- Left main beam of a spraying drone's frame, sloping down to the rear by 16.4 degrees.
- Datum: front arm's axis on the beam's centre line; s runs rearward, h up, in mm.
- Arms at s = 0 and 699.3: bracket flange 116 long on the outer face, M6 screws at s ±48, h ±19, and a 25 mm cable way. A filler block inside the beam takes the screws.
- Cross beams at the same stations, inner face: four M6 on a level 26 x 30 pattern, driven from outside.
- Leg sockets below: M6 at s = -30, 30, 626, 669.3, driven from above.
- Load cell on top: M5 at 389 and 403; its tank screw is driven through the beam at 330.
- M5 fixings: below at 250, 380; inner face (105, -8), (157, 8); outer face (192, -3), (227, 12), (424, -3), (459, 12).
- Bending: up to 220 N m at full thrust.
- 20,000 a year.

Everything bolts to flat faces along one straight line, so a box extrusion in 6061-T6, sawn and drilled in a jig, does the whole job.

The section is 60 x 25 mm with 3 mm flanges and 2 mm webs. At s = 330, where 10 mm holes pierce both flanges, its modulus is still about 4,090 mm3, so 220 N m gives 54 MPa.

The beam runs 58 mm past each arm station, which backs the full length of the 116 mm bracket flange. It is 815 mm long.

Screw heads need a way in. The outer web has 11 mm holes for the cross beams' screws, which then bear on the filler block. The top flange has 11 mm holes over the leg screws, whose heads sit on the lower flange.

Walls of 2 and 3 mm are too thin for a good M5 thread, so those holes are 7 mm with a countersink, for rivet nuts. Anodising protects it from fertiliser.

The model, in CadQuery:

```python
"""Left side beam."""

import cadquery as cq

SIDES = (1, -1)
BEAM_W, BEAM_H, BEAM_WALL, BEAM_WEB = 25, 60, 3, 2
BAY_X = 180  # inner faces of the side beams
FRONT_NODE = cq.Vector(BAY_X + BEAM_W, -414, 649)  # where an arm's axis meets its beam
REAR_NODE = cq.Vector(BAY_X + BEAM_W, 257, 452)
NODE_PITCH = (REAR_NODE - FRONT_NODE).Length
BEAM_OVERHANG = 58
CROSS_PORTS = [(y, z) for y in (-13, 13) for z in (-15, 15)]
CABLE_WAY = 25
NODE_SOCKET_BOLT = 30
BRACKET_BOLTS = [(s, h) for s in (-48, 48) for h in (-19, 19)]
CABLE_CLIPS_AT = (250, 380)  # along the beam
RIVET_NUT_D, RIVET_NUT_HEAD = 7, 9.6  # M5
# Arms: node, motor, joint, hinge_roll, fold, band
FRONT = (FRONT_NODE, cq.Vector(932, -806, 553), 64, 6, 118, 185)
REAR = (REAR_NODE, cq.Vector(895, 812, 573), 64, 3, 128, 242)
PIVOT_Y = 44
FRONT_SEAT, REAR_SEAT = 8, 658  # along the beam
# Legs: seat, bolts
FRONT_LEG = (FRONT_SEAT, (-NODE_SOCKET_BOLT - FRONT_SEAT, NODE_SOCKET_BOLT - FRONT_SEAT))
REAR_LEG = (REAR_SEAT, (-32, NODE_PITCH - NODE_SOCKET_BOLT - REAR_SEAT))
BATTERY_AT = (0, -288, 459)
GUIDE_SCREWS = [(-27, 612), (27, 612)]
CELL_BOLTS = (-7, 7)
CELL_EYE = 66
CELL_AT = 396
CLIP_SCREW_Y = 19
X, Z = cq.Vector(1, 0, 0), cq.Vector(0, 0, 1)


def hinge_frame(arm):
    """The pivot lies on the side toward which the arm folds."""
    node, motor, joint, hinge_roll, _, _ = arm
    along = (motor - node).normalized()
    flip = 0 if arm is FRONT else 180
    arm_frame = cq.Plane(node, along, Z - along * along.z)
    return arm_frame.location * cq.Location((joint, 0, 0), (1, 0, 0), hinge_roll + flip)


def folded_band(arm):
    """Where the rubber band of a left arm comes to lie; x runs along the arm."""
    *_, fold, band = arm
    pivot = cq.Location((0, PIVOT_Y, 0), (0, 0, 1), fold)
    return cq.Plane(hinge_frame(arm) * pivot * cq.Location((band, -PIVOT_Y, 0)))


def clip_frame(arm):
    """In the middle of the folded arm; x points away from the beam."""
    band = folded_band(arm)
    upward = X.cross(band.xDir)
    return cq.Plane(band.origin, X, upward * upward.z)


# On the beam's centre line at the front node; y runs along it to the rear.
beam_frame = cq.Plane(FRONT_NODE - X * (BEAM_W / 2), X, X.cross(REAR_NODE - FRONT_NODE))


def clip_seat(arm):
    """The side beam's face and the height of its centre line, seen from the arm's clip."""
    clip = clip_frame(arm)
    front, rear = clip.toLocalCoords(FRONT_NODE), clip.toLocalCoords(REAR_NODE)
    centre = front + (rear - front) * (front.y / (front.y - rear.y))
    return centre.x, centre.z


def clip_screws(arm):
    """Places along and across the beam's outer face."""
    wall, beam = clip_seat(arm)
    clip = clip_frame(arm)
    screws = [clip.toWorldCoords((wall, side * CLIP_SCREW_Y, beam + 5)) for side in SIDES]
    seen = [beam_frame.toLocalCoords(screw) for screw in screws]
    return [(screw.y, screw.z) for screw in seen]


def node_ports():
    ports = [beam_frame.toLocalCoords(beam_frame.origin + cq.Vector(0, y, z)) for y, z in CROSS_PORTS]
    return [(port.y, port.z) for port in ports]


def guide_screws():
    screws = [beam_frame.toLocalCoords(cq.Vector(BAY_X, BATTERY_AT[1] + y, z)) for y, z in GUIDE_SCREWS]
    return [(screw.z, screw.y) for screw in screws]


def bar(width, height, r):
    return (
        cq.Workplane("XZ", origin=(0, -BEAM_OVERHANG, 0))
        .rect(width, height)
        .extrude(-(NODE_PITCH + 2 * BEAM_OVERHANG))
        .edges("|Y")
        .fillet(r)
    )


through = BEAM_WALL + 1
stations = (0, NODE_PITCH)
outer = cq.Workplane("YZ", origin=(BEAM_W / 2, 0, 0))
inner = cq.Workplane("ZY", origin=(-BEAM_W / 2, 0, 0))
top = cq.Workplane("XY", origin=(0, 0, BEAM_H / 2))
bottom = cq.Workplane("YX", origin=(0, 0, -BEAM_H / 2))

part = bar(BEAM_W, BEAM_H, BEAM_WEB).cut(bar(BEAM_W - 2 * BEAM_WEB, BEAM_H - 2 * BEAM_WALL, 0.5))

part = (
    part.copyWorkplane(outer)
    .pushPoints([(station, 0) for station in stations])
    .hole(CABLE_WAY)
    # these screws clamp both webs and the node block
    .copyWorkplane(outer)
    .pushPoints([(station + s, h) for station in stations for s, h in BRACKET_BOLTS])
    .hole(6.6)
    # these heads pass the outer web and bear on the node block
    .copyWorkplane(outer)
    .pushPoints([(station + s, h) for station in stations for s, h in node_ports()])
    .cboreHole(6.6, 11, through)
)

part = (
    part.copyWorkplane(top)
    .pushPoints([(0, seat + s) for seat, bolts in (FRONT_LEG, REAR_LEG) for s in bolts])
    .cboreHole(6.6, 11, through)
    .copyWorkplane(top)
    .pushPoints([(0, CELL_AT - CELL_EYE)])
    .hole(10)
)

# The wall is too thin to tap: rivet nuts take the load cell, the cable clips, the battery guide and the arm clips.
for face, seats in (
    (top, [(0, CELL_AT + s) for s in CELL_BOLTS]),
    (bottom, [(s, 0) for s in CABLE_CLIPS_AT]),
    (inner, guide_screws()),
    (outer, clip_screws(FRONT) + clip_screws(REAR)),
):
    part = part.copyWorkplane(face).pushPoints(seats).cskHole(RIVET_NUT_D, RIVET_NUT_HEAD, 90, depth=through)

result = part
```
